Three soft keys in a row on top of a floor robot, each over its own push switch. Heights count from the top of the circuit board that carries the switches.

A plastic shell lies above the board, from height 4 to 6, with an opening of 14.2 x 59.6 mm. The outer deck is at height 9 and leaves a window of 15.3 x 60.6 mm, centred within half a millimetre on the opening below. On the board, an area of 17.2 x 67 mm is free round the switches.

The keys should end flush with the deck, feel like one strip, and not come out when a child pulls at them. Wet fingers and spilled water are normal. The board is fitted from below, after the keys. We make 100,000 robots a year.

One piece of silicone replaces three keys and their springs, and keeps most spills off the board. It is pressed in a mould.

The base is a mat of 16.6 x 64 mm, 4 high, so it just fills the space between board and shell. It is 1.2 mm wider than the shell's opening on each side, and cannot be pulled out. From below it is hollowed to a rim 1.3 wide and a skin 1.2 thick. The rim stands on the board, and the skin joins it to the strip.

On the mat stands a strip of 13.8 x 59.2 mm with 0.2 mm of play in the opening. Its top 1.5 mm is split into three keys, 15.2, 26.2 and 16.2 long, with gaps of 0.8. They end at height 9, flush with the deck, and their sides lean 6 degrees.

Below the gaps the keys share a wall 3.6 thick, so one key may drag its neighbour. That is to be tested by hand.

The skin alone cannot give: the hollow is 13.9 wide under a strip of 13.8, which leaves 0.05 mm of free skin along each long side. Under a solid strip a key would go down hard, if at all. So each key has a groove 3.5 wide, from below up to height 8, round a core 4 wide that presses the switch; the core hangs on a web 1 mm thick.

The longest key has the stiffest web, 3.3 wide at the groove's top and about 55 long round the core. In silicone with a modulus of 2.5 MPa it takes 2.5 x 55 x (1 / 3.3)³ = 3.8 N per mm, so about 1 N for a stroke of 0.25 mm, besides the switch's own force.

The model, in CadQuery:

```python
"""Key strip. Heights count from the floor under the robot; the top of the circuit board is at 65."""

import cadquery as cq

DRAFT = 1
SHELL_Z = 69
DECK_Z = 74
PANEL_X, PANEL_Y = (-88, -73, -58), (-68, -8)
KEY_SPANS = [(-67.6, -52.4), (-51.6, -25.4), (-24.6, -8.4)]
KEY_BOARD_Z = 63.4
BOARD_T = 1.6


def slab(x0, x1, y0, y1, r=0, inset=0):
    sketch = cq.Sketch().push([((x0 + x1) / 2, (y0 + y1) / 2)])
    sketch = sketch.rect(abs(x1 - x0) - 2 * inset, abs(y1 - y0) - 2 * inset).reset()
    if r > max(inset, 0):
        sketch = sketch.vertices().fillet(r - inset).reset()
    return sketch


def pad(sketch, z0, z1, draft=DRAFT):
    """Extrudes the sketch from z0, where it has its size, to z1, narrowing by the draft."""
    return cq.Workplane("XY", origin=(0, 0, z0)).placeSketch(sketch).extrude(z1 - z0, taper=draft)


def key_spans():
    return [(PANEL_X[0] + 0.6, PANEL_X[1] - 0.6, *span) for span in KEY_SPANS]


def key_mat(x0, x1):
    """The mat that joins soft keys: it stands on the key board, over the switches."""
    mat = pad(slab(x0, x1, PANEL_Y[0] - 2, PANEL_Y[1] + 2, 1), KEY_BOARD_Z + BOARD_T, SHELL_Z)
    return mat.cut(
        pad(slab(x0, x1, PANEL_Y[0] - 2, PANEL_Y[1] + 2, 1, 1.3), KEY_BOARD_Z + BOARD_T, SHELL_Z - 1.2)
    )


keys = key_mat(PANEL_X[0] - 0.8, PANEL_X[1] + 0.8)
keys = keys.union(pad(slab(*key_spans()[0][:3], KEY_SPANS[-1][1], 1.5), SHELL_Z, DECK_Z - 1.5))
for span in key_spans():
    keys = keys.union(pad(slab(*span, 1.5), DECK_Z - 1.5, DECK_Z, 6))
for span in key_spans():  # a groove from below, round a core that hangs on a thin web and presses the switch
    core = pad(slab(*span, 6, 4.9), SHELL_Z - 1.2, DECK_Z - 1, -DRAFT)
    keys = keys.cut(pad(slab(*span, 3, 1.4), SHELL_Z - 1.2, DECK_Z - 1).cut(core))

result = keys
```
